A silicon wafer hangs face down over an evaporation source, and three clips keep it in its platen. Please design the clip. At three per machine we need 120 a year.

Take the platen's axis and its lower face as datum. The wafer is 76.2 mm across, 0.38 mm thick and weighs 4 g. It lies in a pocket of Ø76.8, 0.2 mm deep, and so stands 0.18 mm proud. One side has a flat, 36.4 mm from the axis. Each clip is fixed by an M3 cap screw, head Ø5.5, at a radius of 44.5 mm. The platen ends at a radius of 48 mm.

Each clip should press with about 1 N: enough to hold the wafer, little enough not to chip it. Whatever the clip covers gets no film, so keep the overlap small. It is used in high vacuum, near a hot source, and the operator swings it aside for each wafer.

The wafer itself stands 0.18 mm above the face, and that is all the spring travel there is. A flat strip can use it, so the clip needs no bend. I laser cut it from 0.1 mm spring strip in stainless 301.

The clip is 13 × 7 mm with rounded corners and a 3.4 mm hole for the screw. It ends level with the platen's edge and reaches in to a radius of 35 mm. That covers 3.1 mm of the wafer's edge, and still 1.4 mm if the flat happens to lie there.

The free length from the screw's head to the wafer is 41.75 − 38.1 = 3.65 mm. The force is 3 · 190 000 · (7 · 0.1³/12) · 0.18/3.65³ = 1.2 N, at a bending stress of about 390 MPa, well within hard 301. Force goes with the cube of thickness: 0.2 mm strip would press with 10 N.

Over the flat the free length is 41.75 − 36.4 = 5.35 mm, and the clip presses with only 0.4 N. So lay the wafer in with its flat between two clips.

The model, in build123d:

```python
"""Wafer clip. The origin is on the screw's axis, in the platen's lower face; the platen's axis is 44.5 mm away, toward -x."""

from build123d import *

CLIP = (13, 7)
CLIP_REACH = 3
CLIP_T = 0.1
CLEARANCE = {3: 3.4, 4: 4.5, 5: 5.5, 6: 6.6, 8: 9}
Z = Vector(0, 0, 1)
HERE, CUT = (Location(),), Mode.SUBTRACT
STANDING = (Align.CENTER, Align.CENTER, Align.MIN)


def up(z):
    return Pos(0, 0, z)


def chain(*links):
    """Every product of the places given; each link is one place or a list of them."""
    places = HERE
    for link in links:
        places = [a * b for a in places for b in (link if isinstance(link, (list, tuple)) else [link])]
    return places


def profile(points, plane=Plane.XY):
    """The face inside the points (u, v); a third number rounds that corner."""
    face = Face(Wire.make_polygon([p[:2] for p in points]))
    for u, v, r in (p for p in points if len(p) > 2 and p[2]):
        face = face.fillet_2d(r, [face.vertices().sort_by_distance((u, v, 0))[0]])
    return face.moved(plane.location)


def boss(d, z0, z1, at=HERE, mode=Mode.ADD):
    with Locations(*chain(at, up(z0))):
        Cylinder(d / 2, z1 - z0, align=STANDING, mode=mode)


def hole(d, z0, z1, at=HERE):
    boss(d, z0, z1, at, CUT)


def pad(w, h, z0, z1, at=HERE, r=0, mode=Mode.ADD):
    prism = Solid.extrude(profile([(i * w / 2, j * h / 2, r) for i, j in ((-1, -1), (1, -1), (1, 1), (-1, 1))]), Z * (z1 - z0))
    add([prism.moved(place) for place in chain(at, up(z0))], mode=mode)


with BuildPart() as clip:
    pad(*CLIP, -CLIP_T, 0, Pos(-CLIP_REACH, 0), 2)
    hole(CLEARANCE[3], -CLIP_T, 0)

result = clip.part
```
